- The job: cover the wiring bay at the top of a wall-hung heated unit, let warm air out, and hold the mains cord.
- Cord bush: snaps into the centre. Its neck is 11.8 mm across with flats 10.6 apart, and it must not turn when the cord is twisted.
- Someone will tug the cord; the plate takes that pull.
- Behind it, the mains terminal screws and the fuse tags have their centres within 29 mm of the axis. The thermal cut-out's outer tab, which can be live too, is centred 31.4 mm out, and its far corner lies at 34.2 mm. Nothing may be poked straight down onto them.
- Seat: a recess 90 mm across and 1.9 deep. Three M4 screws on a 43 mm radius, 120 degrees apart, must clamp the plate.
- It comes off for service.
- Yearly need: 500.

The cord's pull sets the thickness, and the terminals set where the air may leave.

The plate is 2 mm 5052-H32, turret punched and anodised. It stands 0.1 mm out of its recess, so the screws clamp it.

The middle is solid to a radius of 34.3 mm, past the terminals' 29 and the 34.2 that the cut-out's outer tab reaches. Outside that, 2.8 mm vents at 4.76 mm pitch let the warm air out. A middle solid only to 30.1 mm would cover the terminals, but one vent would overlap the tab's corner by 0.2 mm, and a thin wire could be poked onto it. With REAR_LAND at 35.6 mm, every vent's edge stays at least 1.8 mm from the tab whichever way the plate is turned, so the plate's 0.2 mm of play in its recess does no harm. The wider middle costs a third of the vents, so the bay's temperature must be measured with them gone. Vents that would leave less than 1.7 mm to the rim or to a screw are dropped, or run out through the edge.

The cord hole is 12 mm with flats 10.8 apart: 0.2 mm of play on the bush, and the flats stop it turning.

The screw notches are open at the rim, because a closed 4.5 mm hole on the 43 mm radius would pass the plate's 44.8 mm edge.

CAD program (CadQuery, mm):

```python
"""Rear plate."""

from math import cos, hypot, radians, sin, sqrt
import cadquery as cq

M4_CLEAR = 4.5
SCREW_R = 43
PLATE_D = 89.6
REAR_T = 2  # bears a pull on the cord
VENT_D, VENT_PITCH = 2.8, 4.76
VENT_WEB = 0.85  # of the thickness; vents that would leave a thinner web are left out
REAR_LAND = 35.6  # no vent centred nearer the axis: the cut-out's live outer tab reaches 34.2
CORD_HOLE = 12
CORD_FLATS = 10.8
PLATE_SCREWS = [(SCREW_R * cos(radians(a)), SCREW_R * sin(radians(a))) for a in (0, 120, 240)]


def double_d(diameter, flats):
    r, y = diameter / 2, flats / 2
    x = sqrt(r**2 - y**2)
    return (
        cq.Workplane("XY")
        .moveTo(-x, -y)
        .lineTo(x, -y)
        .threePointArc((r, 0), (x, y))
        .lineTo(-x, y)
        .threePointArc((-r, 0), (-x, -y))
        .close()
    )


def vents(lands, land, thickness):
    """Staggered perforations; they run out through the rim, and spare the screws and the lands."""
    reach, web = range(-12, 13), VENT_WEB * thickness
    grid = [(i * VENT_PITCH * sin(radians(60)), (j + (i + 1) % 2 / 2) * VENT_PITCH) for i in reach for j in reach]
    return [(x, y) for x, y in grid
            if ((rim := PLATE_D / 2 - hypot(x, y)) > VENT_D / 2 + web or abs(rim) < VENT_D / 2 - web / 3)
            and all(hypot(x - u, y - v) > (M4_CLEAR + VENT_D) / 2 + web for u, v in PLATE_SCREWS)
            and all(hypot(x - u, y) > land for u in lands)]


def screw_notches():
    return (
        cq.Workplane("XY")
        .polarArray(SCREW_R + M4_CLEAR / 2, 0, 360, 3)
        .slot2D(2 * M4_CLEAR, M4_CLEAR)
    )


plate = (
    cq.Workplane("XY")
    .circle(PLATE_D / 2)
    .extrude(REAR_T)
    .cut(
        cq.Workplane("XY")
        .pushPoints(vents([0], REAR_LAND, REAR_T))
        .circle(VENT_D / 2)
        .extrude(REAR_T)
    )
    .cut(screw_notches().extrude(REAR_T))
    .cut(double_d(CORD_HOLE, CORD_FLATS).extrude(REAR_T))
)

result = plate
```
